A locknut has to clamp the inner ring of a screw's bearing, but it sits 6 mm further out than the ring's face. Bridge that gap.

The shaft is 10 mm and carries an M10x0.75 thread for the locknut, which is 18 mm across. The bearing's inner ring is 16 mm across. The part turns with them at up to 3,000 rpm inside a fixed hexagonal hole, 14 mm across its flats, and must not touch it. The locknut is tightened to 6 N m; the screw then pushes and pulls with 650 N. The end faces decide how squarely the bearing is held. We need 1,500 a year.

6 N m on an M10 thread clamps with about 6 / (0.2 x 0.010) = 3 kN. The part is a plain steel tube in 11SMnPb30, turned, bored and parted from the bar, then faced to length in a collet so that both ends are square.

The outside is 13 mm, which leaves 0.5 mm to the flats of the hole. The 10.1 mm bore slides over the shaft. The bore's edges are chamfered by 0.3 mm and the outer ones by only 0.1 mm, so the end faces run from 10.7 to 12.8 mm: 39 mm² at 77 MPa against the locknut, well within this steel. The bearing's ring offers less: its own bore corner takes 0.6 to 1.0 mm, so contact may start only at 12.0 mm, which leaves a rim 0.4 mm wide, 16 mm² at 190 MPa. With 0.3 mm on the outer edges too, the rim would be 0.2 mm wide, 7.7 mm² at 390 MPa, close to this steel's yield and a poor seat for a square bearing. Length is 6 mm, the full gap.

The model, in CadQuery:

```python
"""Spacer sleeve."""

import cadquery as cq

RECESS_DEPTH = 2.5
FIXED_X = 8.5
BEARING_RING_L = FIXED_X - RECESS_DEPTH
SLEEVE_D, SLEEVE_BORE, SLEEVE_L = 13, 10.1, BEARING_RING_L
SLEEVE_EDGE = 0.3
SLEEVE_RIM_EDGE = 0.1  # outside, where the bearing's ring bears

result = (
    cq.Workplane("XY")
    .circle(SLEEVE_D / 2)
    .circle(SLEEVE_BORE / 2)
    .extrude(SLEEVE_L)
    .edges("%CIRCLE")
    .edges(cq.selectors.RadiusNthSelector(0))
    .chamfer(SLEEVE_EDGE)
    .edges("%CIRCLE")
    .edges(cq.selectors.RadiusNthSelector(-1))
    .chamfer(SLEEVE_RIM_EDGE)
)
```
